- Close the gear room on the side of a robot's wrist. The wrist swings, so weight counts.
- The room's face is round-ended: 142 mm wide, end centres 112.5 mm apart, with two 122 mm pockets on those centres.
- Six M4 threads, 12 mm deep. From the first centre, across and along: (±58, 56.25), (±44.2, −49.0), (±44.2, 161.5).
- A soft gasket, 0.8 mm when squeezed, lies between.
- Shaft ends turn 2 mm below the face, gears 5 mm below.
- Grease goes in through an M10 × 1 nipple and out through an M10 × 1 plug, 8 mm long, both reached from outside.
- Weld spatter and knocks outside; no working load.
- 300 a year.

Nothing inside stands above the joint face, so a flat plate is enough. It follows the face's outline.

I mill it from 6061-T6 plate. At 10 mm thick it weighs about 318 cm³ × 2.7 = 0.86 kg; steel would weigh 2.5 kg on a swinging wrist.

The grease plug sets the thickness. It reaches 8 mm in from a spot face 1 mm deep, so it ends 1 mm short of the inner side and cannot touch the gear. The two M10 × 1 ports sit 56 mm apart.

The six M4 heads lie in counterbores 5 mm deep and end 1 mm below the top surface, out of the way of most knocks. 5 mm of metal stays under them. A 3 mm chamfer runs round the outer edge and cuts 2 mm into the four counterbores at the ends. The outer rims of those four heads stand up to 0.5 mm proud of the chamfer, so a knock on the edge can mark them; their sockets lie clear of it.

CAD program (CadQuery, mm):

```python
"""Gear cover. It stands upright: from the first centre y runs across and z along, and x points outward.
The room's face lies at x = 101, the cover's inner side at x = 101.8, on the squeezed gasket."""

import math
import cadquery as cq

CLEARANCE = {3: 3.4, 4: 4.5, 5: 5.5, 6: 6.6, 8: 9, 10: 11, 12: 13.5, 16: 17.5}  # ISO 273, medium


def polar(r, angle):
    return r * math.cos(math.radians(angle)), r * math.sin(math.radians(angle))


CHEEK_X = (58, 101)
CHEEK_R = 71
CROSS_AT = 2.5 * 45  # the side gear's module and teeth
GEAR_COVER_THICK = 10
SQUEEZED = 0.8
GEAR_COVER_SCREWS = [(y, CROSS_AT / 2) for y in (-58, 58)] + [(u, z + v) for z, a in ((0, 270), (CROSS_AT, 90)) for u, v in (polar(66, a - 42), polar(66, a + 42))]
GREASE_PORTS = [(y, CROSS_AT - 20) for y in (-28, 28)]

inner = CHEEK_X[1] + SQUEEZED
outside = cq.Workplane("YZ", origin=(inner + GEAR_COVER_THICK, 0, 0))

cover = (
    cq.Workplane("YZ", origin=(inner, 0, 0))
    .center(0, CROSS_AT / 2)
    .slot2D(CROSS_AT + 2 * CHEEK_R, 2 * CHEEK_R, 90)
    .extrude(GEAR_COVER_THICK)
    .faces(">X").edges().chamfer(3)
)

cover = (
    cover.copyWorkplane(outside)
    .pushPoints(GEAR_COVER_SCREWS)
    .cboreHole(CLEARANCE[4], 8, 5)
)

# A grease inlet and its drain, M10 x 1, spot-faced.
cover = (
    cover.copyWorkplane(outside)
    .pushPoints(GREASE_PORTS)
    .cboreHole(10, 16, 1)
)

result = cover
```
